Users open a small steam valve by flicking a lever, and it must then stay open by itself. The lever turns on a 2 mm pin, 8 long, through the valve's 5 mm stem. With the valve shut, the pin's centre is 4.1 above the flat top of the valve's cap, which is 21 across. The stem ends 2.5 above the pin.

Lift the stem by at least 1 mm and never by more than 3, where it meets a stop. A spring pulls it down with 14.2 N, rising by 1.27 N for each millimetre. The finger should need less than 10 N.

Lying down, the lever must leave the valve free to seat fully and to blow off. It gets as hot as the steam, 134 °C. Yearly need: 3,000.

The lever is a small channel of 1 mm 304, laser cut and folded over a mandrel. Its two cheeks straddle the stem and press on the cap at both sides, so the stem is lifted straight. It is 7.6 mm wide, which suits the 8 mm pin.

Lying down, the cheeks reach 3.5 mm below the pin and leave 0.6 mm to the cap, so the valve seats freely. Turned upright, the lever stands on its end, 5.5 mm from the pin. The loaded pin sits 0.2 mm low in the lever's 2.4 mm holes, so the stem is lifted 5.5 − 4.1 − 0.2 = 1.2 mm.

On the way the rounded corner raises it to about 1.8 mm, short of the stop. The stem has to be lifted again, against the spring, before the lever can fall back, and that holds it open.

The tail reaches 11 mm from the pin, and the cheeks first bear on the cap about 4 mm behind it. The lever tips about that point, so the finger needs 14.2 × 4 / (11 + 4), about 4 N before friction. The roof's inside is 4 mm from the pin and clears the stem's top as it turns.

The lever doesn't protect a bare hand. Bare steel burns within a second from about 65 °C, and this is at 134 °C. It must be worked only in a heatproof glove rated for contact at 250 °C, gripped by its cheeks from above, since the steam blows out of the valve's sides. The cheeks give the gloved fingertips 3.5 + 5 = 8.5 mm of height to hold.

The lid's designer is asked to etch two signs into the lid, "hot surface" and "wear protective gloves", each 25 mm high and side by side, centred 40 mm from the valve's axis toward the lid's middle. The manual's writer is asked to give the same warning and the grip. Both must be in place before the lever goes into use.

CAD program (build123d, mm):

```python
"""Valve lever."""

from build123d import *

LEVER_T, LEVER_W, LEVER_CAM, LEVER_TAIL, LEVER_LOW, LEVER_HIGH, LEVER_R, LEVER_HOLE = 1, 7.6, 5.5, 11, 3.5, 5, 1, 2.4


def rod(d, low, high):
    return Solid.make_cylinder(d / 2, high - low, Plane.XY.offset(low))


def folded(middle, t, length, plane=Plane.XY, both=False):
    """Sheet along a middle line, with an inside radius of one thickness at each bend."""
    with BuildPart() as sheet:
        with BuildSketch(plane):
            with BuildLine():
                FilletPolyline(*middle, radius=1.5 * t)
            trace(line_width=t)
        extrude(amount=length / 2 if both else length, dir=plane.z_dir, both=both)
    return sheet.part


def pierced(sheet, holes, face=Location(), depth=12):
    """The sheet with round holes (x, y, d) in one face."""
    with BuildPart() as plate:
        add(sheet)
        add([face * Pos(x, y) * rod(d, -depth / 2, depth / 2) for x, y, d in holes], mode=Mode.SUBTRACT)
    return plate.part


side, top = (LEVER_W - LEVER_T) / 2, LEVER_HIGH - LEVER_T / 2
with BuildPart() as lever:
    add(folded([(-side, -LEVER_LOW), (-side, top), (side, top), (side, -LEVER_LOW)], LEVER_T, LEVER_CAM + LEVER_TAIL, Plane.YZ.offset(-LEVER_CAM)))
    fillet(lever.edges().filter_by(Axis.Y).group_by(Axis.Z)[0], LEVER_R)

result = pierced(lever.part, [(0, 0, LEVER_HOLE)], Rot(X=90))
```
